- Passes the pull of a shaft's end screw into a collar that clamps the bearings: 1.3 kN.
- Datum: the shaft's end face. The shaft is 5.99 across.
- Collar: a recess 10.1 across and 1.5 deep round the shaft's end. Its floor is level with that end and has a 6.03 bore. The load must go into this floor, not into the shaft.
- Screw: M3 x 8 countersunk, 90°, head 6 across with a 0.2 rim. The shaft's thread is 7 deep, and at least 5 of it should be used.
- The screw is reached with a key through a 15 mm hole in the arm below, so nothing may catch there.
- Turns at up to 14,500 rpm, outdoors.
- Needed: 3,000 a year.

The screw's head is too small to reach the collar's floor, so a countersunk washer spreads it. I turn it from 6061-T6 bar and anodise it black.

It is 10 across, to centre in the 10.1 recess. Shaft end and floor lie level, so a flat washer could land on the shaft and leave the bearings loose. A recess 6.5 across and 0.5 deep keeps it off. The ring of face left outside that, after its chamfer, is 36 mm², loaded to about 36 MPa.

At 2.4 thick the washer takes the whole head flush, with 0.4 of plain 3.4 hole under the cone. The M3 x 8 screw then has 5.6 in the shaft's thread and stays short of its 7 mm depth. The washer stands 0.9 out of the collar, and its outer edge is rounded to 0.6 so that it doesn't catch.

The part in FreeCAD (millimetres):

```python
"""Retainer. z = 0 is the outer face, where the screw's head lies; the face at z = 2.4 bears on the collar's floor, level with the shaft's end."""

import FreeCAD as App
import Part
from FreeCAD import Vector
import math

EDGE = 0.3  # broken edges and small lead-ins
M3_CLEAR = 3.4
RETAINER_D = 10
RETAINER_T = 2.4
RETAINER_R = 0.6
END_ROOM_D, END_ROOM = 6.5, 0.5  # a recess in the retainer keeps it off the shaft's end, so that the screw clamps the inner rings
END_HEAD_D = 6
END_HEAD_RIM = 0.2

cone = END_HEAD_RIM + (END_HEAD_D - M3_CLEAR) / 2
arc_start = Vector(RETAINER_D / 2 - RETAINER_R, 0, 0)
arc_mid = Vector(RETAINER_D / 2 - RETAINER_R * (1 - math.sqrt(0.5)), 0, RETAINER_R * (1 - math.sqrt(0.5)))
arc_end = Vector(RETAINER_D / 2, 0, RETAINER_R)
rounding = Part.Arc(arc_start, arc_mid, arc_end).toShape()
outline = Part.makePolygon([
    arc_end,
    Vector(RETAINER_D / 2, 0, RETAINER_T - EDGE),
    Vector(RETAINER_D / 2 - EDGE, 0, RETAINER_T),
    Vector(END_ROOM_D / 2, 0, RETAINER_T),
    Vector(END_ROOM_D / 2, 0, RETAINER_T - END_ROOM),
    Vector(M3_CLEAR / 2, 0, RETAINER_T - END_ROOM),
    Vector(M3_CLEAR / 2, 0, cone),
    Vector(END_HEAD_D / 2 + END_HEAD_RIM, 0, 0),
    arc_start,
])
half = Part.Face(Part.Wire([rounding] + outline.Edges))
retainer = half.revolve(Vector(0, 0, 0), Vector(0, 0, 1), 360)

result = retainer
Part.show(result)
```
